Vessels in a stirred water bath must stand clear of the tank floor so that water can pass beneath them.

Requirements, from the centre of the floor:

- The floor is flat to x = ±118 and y = ±220 mm, then curves up on a 25 mm radius.
- A 34 mm propeller blows downward at (-79, 195), or at (-83, 191) when the controls are turned.
- The drain at (0, -142) must stay open.
- Six bottles, 9 kg together, stand on an area 340 mm long in front of the propeller, at times in a dry tank.
- A heater hangs over the rear, 64 mm above the floor. The user lifts the front by hand and draws the part out for cleaning, without tools.
- Hot water, detergent and ethanol.
- Yearly need: 2,000.

A flat sheet on two folded legs does the job and can be wiped on every side. It is 1 mm stainless 304, laser-cut and folded, 460 mm long and 11 mm high. It lies in place by its own weight, about 0.9 kg.

The legs stand 228 mm apart over their outside, on the flat of the floor. With 9 kg spread over 340 mm of length, the sheet sags about 2 mm, and there are 10 mm below it.

The flow opening is a round hole of 50 mm at (-76, 190). It bares the propeller's whole circle in both places; the flow is to be tested. The legs are 370 mm long and stop 45 mm short of each end, so the water can leave and rise round the edges. The ends widen to 260 mm.

The hole leaves 9 mm of sheet beside the notch at the left leg. One of 76 mm at (-76, 182) would run into that notch: the rear left corner would then hang on a strip only 10 mm wide, and about 10 N on its free tip would bend it for good.

Near the front are two finger holes of 24 mm at (±20, -160), with deburred edges. Finger and thumb grip the 16 mm of sheet between them; this grip is to be tested. The user raises that end first and draws the tray out from under the heater. Without the holes the user would have to reach under the front corners, and with at most 10 mm below the sheet, most adult fingers don't fit there.

The model, in CadQuery:

```python
"""Tray."""

import cadquery as cq

SHEET = 1.0
TRAY_W, TRAY_L, TRAY_H, TRAY_R = 260, 460, 11, 40
TRAY_LEG_X, TRAY_LEG_L, TRAY_HOLE, TRAY_HOLE_AT = 114, 370, 50, (-76, 190)
FINGER_HOLE, FINGER_PITCH, FINGER_Y = 24, 40, -160

tray = (
    cq.Workplane("XY", origin=(0, 0, TRAY_H))
    .rect(TRAY_W, TRAY_L)
    .extrude(-SHEET)
    .edges("|Z")
    .fillet(TRAY_R)
    .pushPoints([(-TRAY_W / 2, 0), (TRAY_W / 2, 0)])
    .rect(TRAY_W - 2 * TRAY_LEG_X + 8, TRAY_LEG_L + 4)
    .cutBlind(-SHEET)
)

# legs and the sheet between them
inside = (
    cq.Workplane("XY")
    .box(2 * (TRAY_LEG_X - SHEET), TRAY_LEG_L, TRAY_H - SHEET, centered=(True, True, False))
    .edges("|Y and >Z")
    .fillet(SHEET)
)
legs = (
    cq.Workplane("XY")
    .box(2 * TRAY_LEG_X, TRAY_LEG_L, TRAY_H, centered=(True, True, False))
    .edges("|Y and >Z")
    .fillet(2 * SHEET)
    .cut(inside)
)

# the flow hole and the finger holes are cut last, or the sheet between the legs would close them
result = (
    tray.union(legs)
    .pushPoints([TRAY_HOLE_AT])
    .circle(TRAY_HOLE / 2)
    .cutBlind(-SHEET)
    .pushPoints([(-FINGER_PITCH / 2, FINGER_Y), (FINGER_PITCH / 2, FINGER_Y)])
    .circle(FINGER_HOLE / 2)
    .cutBlind(-SHEET)
)
```
